This piece closes the front top of a robot's shell and carries the front of its deck seal. Datum: robot's middle at ground level; x across, y negative to the front, z up.

- Below: a tub 380 x 620 mm overall, corners R40, wall 3, rim at z 280, with a sponge strip pressed to 2 mm. Its walls offer 4.5 mm holes at (±160, -190, 272), facing outward and back at 45°.
- Behind, from y -50: bonded side panels, scooped for the tyres: outer face 111 mm from the centreline at z 282, 131 at z 300, 203 at z 330, 208 at z 352, top at z 385.
- Inside: a deck 294 x 572, corners R35, underside z 322, top z 326, on a seal 4 mm high when pressed.
- Tyres swing under both sides. From 20 mm behind the walls with the holes, stay inside and above the line x 114, z 280 to x 178, z 320 to x 240, z 330.

It sees rain and mud, and hands lean on it. We need 25 a year, without moulds.

Twenty-five a year without moulds, with scoops, a ledge and laps in one piece, points to sintered PA12, sanded and painted. At 416 mm across, it is laid out tilted by 45° to stand corner to corner in the printer.

The wall is 3 mm below the deck's ledge and 5 mm above it, where hands lean. The ledge is 3 mm thick with its top at z 318, 4 mm under the deck, and leaves an opening 274 mm wide, so the seal has 10 mm of overlap a side. The front rim drops to z 326, level with the deck.

At the joint the last 8 mm keep only the outer half of the wall, and the side panels bond behind it. A spigot 220 mm wide reaches 6 mm into the tub and lines up the front wall. Two tabs, 9 mm thick, reach down behind the tub's holes and take M4 heat-set inserts. The scoops stay within the tyres' limit.

CAD program (CadQuery, mm):

```python
"""Shoulder front."""

import math
import cadquery as cq

KING_X, KING_Y = 150, 270  # kingpins, at the centres of the tub's corners
BOND = 0.1
CORNER_R = 40
WALL = 3
LIP_T = 5
TUB_X, TUB_Y = KING_X + CORNER_R - 0.1, KING_Y + CORNER_R  # just inside the printer's 380
SEAM_Z = 282
CREASE_Z = 352
LIP_Z = 385
FRONT_RIM_Z, REAR_RIM_Z = 326, 352
BAND = [(SEAM_Z, TUB_Y, TUB_X, TUB_X, TUB_X, TUB_Y), (300, 306, 188, 195, 193, 310), (318, 301, 186, 199, 188, 309), (335, 296, 186, 204, 197, 308), (CREASE_Z, 292, 188, 208, 206, 308)]
PANEL = [BAND[-1], (LIP_Z + 5, 284, 190, 205, 203, 306)]
SIDE_Y = (-185, 170)  # the straight part of the lips
RIM = [(-330, FRONT_RIM_Z), (-262, FRONT_RIM_Z, 60), (-208, 339, 25), (-176, LIP_Z), (294, LIP_Z), (298, REAR_RIM_Z + 1, 3), (330, REAR_RIM_Z + 1)]
ARCH = [(77, 100), (77, 190, 150), (108, 286, 70), (176, 327, 120), (240, 335)]  # waist and scoop, across the robot
ARCH_END, ARCH_BLEND = 63.5, 20  # the scoop runs forward to the corner, so that the tyre clears it at full toe-out
GROOVE_W, GROOVE_DEEP = 1.4, 0.8
PANEL_Y = -50  # upright seam of the lips
SWOOSH = [(-262, SEAM_Z - 1), (-240, SEAM_Z + 3, 12), (-222, 322, 25), (-190, 337, 80), (PANEL_Y - 25, CREASE_Z, 80), (PANEL_Y, CREASE_Z)]
LAP = 8
DIAGONAL = 45  # the end of the shoulder is drawn as it stands in the printer, from corner to corner
SHELF_Z, OPENING = 315, (274, 548, 25)  # ledge of the deck's gasket
SPIGOT_W, SPIGOT_H = 220, 8  # the shoulder reaches into the end walls
TAB_ALONG, TAB_Z, TAB_W, TAB_T = 50, 272, 18, 9  # screw tabs in the wheel arches


def outline(workplane, points):
    """A closed outline; a third number rounds that corner."""
    workplane = workplane.moveTo(*points[0])
    for before, (x, y, *size), after in zip(points, points[1:], [*points[2:], points[0]]):
        if size:
            corner = cq.Vector(x, y)
            back = (cq.Vector(*before[:2]) - corner).normalized()
            ahead = (cq.Vector(*after[:2]) - corner).normalized()
            reach = size[0] / math.tan(back.getAngle(ahead) / 2)
            start, end = corner + back * reach, corner + ahead * reach
            workplane = workplane.lineTo(start.x, start.y).tangentArcPoint((end.x, end.y), relative=False)
        else:
            workplane = workplane.lineTo(x, y)
    return workplane.close()


def side_view(width):
    """A workplane along the robot, from which an extrusion by the width is centred."""
    return cq.Workplane("YZ", origin=(-width / 2, 0, 0))


def tab_place(sx):
    """On the outer face of a front wheel arch's end wall, z pointing out."""
    out, along = cq.Vector(sx, 1, 0).normalized(), cq.Vector(-sx, 1, 0).normalized()
    origin = cq.Vector(sx * KING_X, -KING_Y, TAB_Z) + out * ARCH_END + along * TAB_ALONG
    return cq.Plane(origin, (0, 0, 1), out)


def slab(y0, y1, z0=50, z1=450):
    return cq.Workplane(origin=(0, y0, z0)).box(600, y1 - y0, z1 - z0, centered=(True, False, False))


def arches(inset):
    """The room that the tyres sweep on both sides."""
    section = outline(cq.Workplane("XZ", origin=(0, TUB_Y, 0)), [*ARCH, (ARCH[-1][0], ARCH[0][1])])
    if inset:
        section = section.offset2D(inset, "intersection")
    tip = KING_X - KING_Y + (ARCH_END - inset) * math.sqrt(2)
    ends = cq.Workplane().polyline([(tip, 0), (300, tip - 300), (300, 300 - tip)]).close().extrude(400)
    arch = (
        section.extrude(2 * TUB_Y)
        .intersect(ends)
        .faces("|(-1,1,0) or |(-1,-1,0)")
        .edges()
        .filter(lambda e: e.Center().x < ARCH[-1][0] - 1 and e.Center().z > ARCH[0][1] + 1)
        .fillet(ARCH_BLEND + inset)
    )
    return [arch, arch.rotate((0, 0, 0), (0, 0, 1), 180)]


def shoulder_section(z, front, front_x, side_x, rear_x, rear, inset):
    r, y0, y1 = CORNER_R - inset, CORNER_R - front, rear - CORNER_R
    a, b, c = front_x - inset, side_x - inset, rear_x - inset
    return (
        cq.Workplane(origin=(0, 0, z))
        .moveTo(r - a, y0 - r)
        .lineTo(a - r, y0 - r)
        .radiusArc((a, y0), -r)
        .bezier([(a, y0), (a, y0 + 10), (b, SIDE_Y[0] - 40), (b, SIDE_Y[0])])
        .lineTo(b, SIDE_Y[1])
        .bezier([(b, SIDE_Y[1]), (b, SIDE_Y[1] + 40), (c, y1 - 30), (c, y1)])
        .radiusArc((c - r, y1 + r), -r)
        .lineTo(r - c, y1 + r)
        .radiusArc((-c, y1), -r)
        .bezier([(-c, y1), (-c, y1 - 30), (-b, SIDE_Y[1] + 40), (-b, SIDE_Y[1])])
        .lineTo(-b, SIDE_Y[0])
        .bezier([(-b, SIDE_Y[0]), (-b, SIDE_Y[0] - 40), (-a, y0 + 10), (-a, y0)])
        .radiusArc((r - a, y0 - r), -r)
        .close()
        .val()
    )


def shoulder_hull(inset):
    band = cq.Solid.makeLoft([shoulder_section(*row, inset) for row in BAND])
    panel = cq.Solid.makeLoft([shoulder_section(*row, inset) for row in PANEL], True)
    return cq.Workplane(obj=band).union(cq.Workplane(obj=panel))


def shoulder_skin(inset):
    skin = shoulder_hull(inset)
    for arch in arches(inset):
        skin = skin.cut(arch)
    return skin


def shoulder_rooms(lower, lower_top, upper, upper_bottom):
    """What lies behind the thin wall under the gasket's shelf, and behind the thick one over it."""
    return [
        shoulder_skin(lower).intersect(slab(-400, 400, z1=lower_top)),
        shoulder_skin(upper).intersect(slab(-400, 400, z0=upper_bottom)),
    ]


def lap_rooms(gap, step_z):
    return shoulder_rooms((WALL + gap) / 2, step_z, (LIP_T + gap) / 2, step_z)


def shoulder_seams():
    """The seam that sweeps up from the tub to the lips' crease, and the panel joint."""
    path = [*SWOOSH, (PANEL_Y, SEAM_Z - 20), (SWOOSH[0][0], SEAM_Z - 20)]
    joint = cq.Workplane(origin=(0, PANEL_Y, CREASE_Z)).box(500, GROOVE_W, LIP_Z - CREASE_Z + 2, centered=(True, True, False))
    return (
        outline(side_view(500), path)
        .offset2D(GROOVE_W, "intersection")
        .extrude(500)
        .cut(outline(side_view(500), path).extrude(500))
        .union(joint)
        .cut(shoulder_hull(GROOVE_DEEP))
    )


def shoulder():
    shell = shoulder_skin(0)
    for room in shoulder_rooms(WALL, SHELF_Z, LIP_T, SHELF_Z + WALL):
        shell = shell.cut(room)
    width, length, radius = OPENING
    shell = shell.cut(cq.Workplane(origin=(0, 0, SHELF_Z)).rect(width, length).extrude(WALL).edges("|Z").fillet(radius))
    shell = shell.cut(outline(side_view(500), [*RIM, (RIM[-1][0], 420), (RIM[0][0], 420)]).extrude(500))
    shell = shell.cut(shoulder_seams())

    # spigot into the end wall
    y, z = TUB_Y - WALL - 0.3, SEAM_Z + 0.3
    spigot = [(y - 1, SEAM_Z - SPIGOT_H), (y, SEAM_Z - SPIGOT_H + 1), (y, z), (y + 1, z), (y + 0.5, SEAM_Z + SPIGOT_H), (y - 2.5, SEAM_Z + SPIGOT_H), (y - 2.5, SEAM_Z - SPIGOT_H)]
    shell = shell.union(side_view(SPIGOT_W).polyline([(-p[0], p[1]) for p in spigot]).close().extrude(SPIGOT_W))

    for sx in (1, -1):  # tabs with the seats of the heat-set inserts
        place = tab_place(sx)
        back = -WALL - 0.1 - TAB_T
        tab = cq.Workplane(place).workplane(offset=back).box(2 * (SEAM_Z - TAB_Z), TAB_W, TAB_T, centered=(True, True, False))
        root = (
            cq.Workplane(place)
            .workplane(offset=back)
            .center(SEAM_Z - TAB_Z, 0)
            .box(SPIGOT_H, TAB_W, TAB_T + WALL / 2 + 0.1, centered=(False, True, False))
        )
        seat = cq.Workplane(place).circle(2.5).extrude(-(TAB_T + 2 * WALL))
        shell = shell.union(tab).union(root).cut(seat)
    return shell


def make_shoulder_front():
    piece = shoulder().cut(slab(PANEL_Y, 400))
    for room in lap_rooms(-BOND, SHELF_Z + WALL - 0.5):
        piece = piece.cut(room.intersect(slab(PANEL_Y - LAP, 400)))
    return piece.rotate((0, 0, 0), (0, 1, 0), DIAGONAL)


result = make_shoulder_front()
```
